Wanted: the piece that fixes a thruster's tubular arm to the side of an underwater vehicle's frame rail, two a year. The datum is the arm's axis where it meets the rail.

- Arm: aluminium tube, 28 mm outside, square to the rail and permanently joined to this piece. Its end is flush with the rail's face.
- Rail: 20 mm square, centred on the datum, with 6.6 mm holes for M6 screws 25 mm ahead of and behind it. The screws come from the rail's far side.
- A motor cable comes out of the arm and passes through the rail at the datum.
- Loads act 178 mm out from the rail: 105 N along the rail in use, or 230 N upward when the vehicle leans over ashore.
- It works in fresh water and must come off for repairs.

The upward push is the hard case, because the rail gives only 10 mm of height to lean on from its centre line. It makes 230 · 0.178 = 41 N m, and 41 / 0.010 = 4.1 kN on two M6 screws, about 2 kN each. A stainless M6 holds some 9 kN. The threads need depth in aluminium, so the plate is 10 mm thick and tapped right through.

It is a flat outline, 72 x 48 mm with 8 mm corners, so I laser-cut it from 6061 plate, which welds to the arm. The 28.3 mm hole lets the tube slip in before welding. That leaves nearly 10 mm of plate above and below the tube, and about 8 mm between the hole and each thread. The length gives the screws a good base against thrust.

CAD program (CadQuery, mm):

```python
"""Strut foot."""

import cadquery as cq

SIDES = (1, -1)

STRUT_D = 28
FOOT_L, FOOT_W, FOOT_T, FOOT_PITCH, FOOT_BORE = 72, 48, 10, 25, STRUT_D + 0.3
FOOT_TAP = 6  # M6, threaded right through
FOOT_HOLES = [(s * FOOT_PITCH, 0) for s in SIDES]

foot = (
    cq.Workplane("XY")
    .box(FOOT_L, FOOT_W, FOOT_T, centered=(True, True, False))
    .edges("|Z")
    .fillet(8)
    .faces(">Z")
    .workplane(origin=(0, 0, FOOT_T))
    .hole(FOOT_BORE)
    .faces(">Z")
    .workplane(origin=(0, 0, FOOT_T))
    .pushPoints(FOOT_HOLES)
    .hole(FOOT_TAP)
)

result = foot
```
